A rubber splash skirt runs round the brush deck of a cleaning robot, and a clamping part must hold it evenly against the deck's steel rim. The skirt's outer face follows an arc of 138 mm radius, centred 128 mm from the robot's midplane, with straight sides from there to the midplane; one part serves each half. Above the floor, with new brushes, the skirt spans 6 to 60 mm, the rim 36 to 70, and the deck plate starts at 70; wear lowers the deck by up to 10, and the skirt is raised by as much in its slots. The rim's M5 threads are 50 mm up: one on each straight side, 40 from the midplane, and three on the arc, outermost and 19° to either side. Ahead, a castor wheel sweeps to within 147 mm of the line through both brush axes. Expect pallet feet, 10 mm sills and detergent. Yearly number: 1,600.

Five screws alone would pinch the rubber and let it gape between them, so a continuous band spreads the clamp. It is a 2 mm S235 strip, about 692 mm long, laser-cut with its holes, rolled to the arc, tumbled and powder-coated.

It stands from 25 to 69 mm. The top stops 1 mm under the deck plate. The lower edge reaches 11 mm below the rim, so it backs the free rubber against outward spray and leaves only the last 19 mm to flex, or 9 mm once the skirt has been raised for worn brushes. At 25 mm it clears a 10 mm sill by 15 mm with new brushes, and by 5 mm when they are worn out, so the 3 mm rubber has room to fold under it. An edge at 20 mm would back 5 mm more of the rubber, but at full wear it would be level with the sill: the steel could strike, and the rubber would have no room.

The outer face lies at 140 mm, and button heads bring that to 143, inside the castor's 147.

A rolled strip's hole spacing wanders, so the holes are 6.6 mm for M5 screws. Each half ends 0.25 mm short of the midplane, which leaves a seam of 0.5 mm.

CAD program (CadQuery, mm):

```python
"""Deck band."""

import math
import cadquery as cq

SIDES = (1, -1)  # front, rear
UP = (0, 0, 1)
PLATE = 5
SHEET = 2
RUBBER = 3
CLEAR = {3: 3.4, 4: 4.5, 5: 5.5, 6: 6.6, 8: 9}  # ISO 273, medium
BRUSH_Y = 128
RIM_R = 130
DECK_R = RIM_R + PLATE + RUBBER + SHEET
DECK_BAND = (DECK_R - SHEET, SHEET, (25, 69))  # worn brushes lower it by 10, to 5 over a 10 mm sill
BAND_SCREW_Z = 50
SEAM = 0.5
CLAMPED = RUBBER + SHEET


def sin(degrees):
    return math.sin(math.radians(degrees))


def cos(degrees):
    return math.cos(math.radians(degrees))


def holes(places, d, depth, start=-1):
    """Holes down the -z of each place."""
    tools = cq.Workplane()
    for place in places:
        tools = tools.add(cq.Workplane(place).workplane(offset=-start).circle(d / 2).extrude(start - depth))
    return tools.combine()


BAND_SCREWS = [cq.Plane((DECK_R * cos(a), BRUSH_Y + DECK_R * sin(a), BAND_SCREW_Z), UP, (cos(a), sin(a), 0)) for a in (71, 90, 109)]
BAND_SCREWS += [cq.Plane((side * DECK_R, 40, BAND_SCREW_Z), UP, (side, 0, 0)) for side in SIDES]


def half_hoop(r, t, zs):
    """Half of the wall that runs round the deck, r on its inside."""
    return (
        cq.Workplane("XY", origin=(0, 0, zs[0]))
        .moveTo(r + t, SEAM / 2)
        .lineTo(r + t, BRUSH_Y)
        .threePointArc((0, BRUSH_Y + r + t), (-r - t, BRUSH_Y))
        .lineTo(-r - t, SEAM / 2)
        .lineTo(-r, SEAM / 2)
        .lineTo(-r, BRUSH_Y)
        .threePointArc((0, BRUSH_Y + r), (r, BRUSH_Y))
        .lineTo(r, SEAM / 2)
        .close()
        .extrude(zs[1] - zs[0])
    )


result = half_hoop(*DECK_BAND).cut(holes(BAND_SCREWS, CLEAR[6], 2 * CLAMPED))
```
